The flooded nose of an underwater vehicle is heavier than the water it displaces, and needs a float giving at least 1.3 kg of lift in sea water. The vehicle works at 200 m and is proof-tested at 25 bar.

Measured forward from the front face of a printed saddle:
- The nose shell's inside radius is 87.4 mm at 23.5 mm, 79.3 mm at 58.5 mm and 69.5 mm at 87.5 mm. From there it narrows in a straight cone to 44.2 mm at 111.5 mm.
- An echo sounder's plug ends at 96.5 mm.
- The sounder's 5 mm cable runs back along the axis; its plug is 10 mm across.
- The saddle fills the shell from 55 mm above the axis upward, and is the only surface to fix to.

The float goes in from the rear, already on the saddle. Ten a year.

Lift needs volume, so the float fills the round space between sounder and saddle. Rigid closed-cell foam of 200 kg/m³ can be turned like soft wood. It must be a buoyancy grade whose maker rates it for at least 25 bar of water pressure: common polyurethane foam of this density yields at about 3 MPa, which leaves hardly any margin over the proof test's 2.5 MPa. Ten a year need no mould.

The block is 89.5 mm long. Its radius is 87.5 mm at the saddle and falls in two straight cones to 66 mm in front, which leaves about 1 mm or more to the shell. Straight cones are quicker to turn than the shell's curve and cost little volume. With 1.79 L, the lift is 1.79 x (1.025 - 0.2) = 1.48 kg.

A 12.7 mm hole along the axis passes the cable and its plug. The rear face is flat and is glued to the saddle over about 3,080 mm². The lift of 14.5 N acts about 41 mm ahead of that joint and bends it with roughly 0.05 MPa at its edge, which is little for a glued joint. Whether the foam creeps or takes up water over many dives at 20 bar is to be tested.

The model, in CadQuery:

```python
"""Nose foam. X runs aft along the axis from the vehicle's nose tip; the saddle's front face is at x = 173.5."""

import cadquery as cq

TIE_D = 12.7
SADDLE = (173, 233)
NOSE_FOAM = [(84, 66), (115, 78), (158, 87.5), (SADDLE[0] + 0.5, 87.5)]


def make_nose_foam():
    return (
        cq.Workplane("XY")
        .polyline([(NOSE_FOAM[0][0], 0), *NOSE_FOAM, (NOSE_FOAM[-1][0], 0)])
        .close()
        .revolve(360, (0, 0), (1, 0))
        .faces(">X")
        .workplane()
        .hole(TIE_D)
    )


result = make_nose_foam()
```
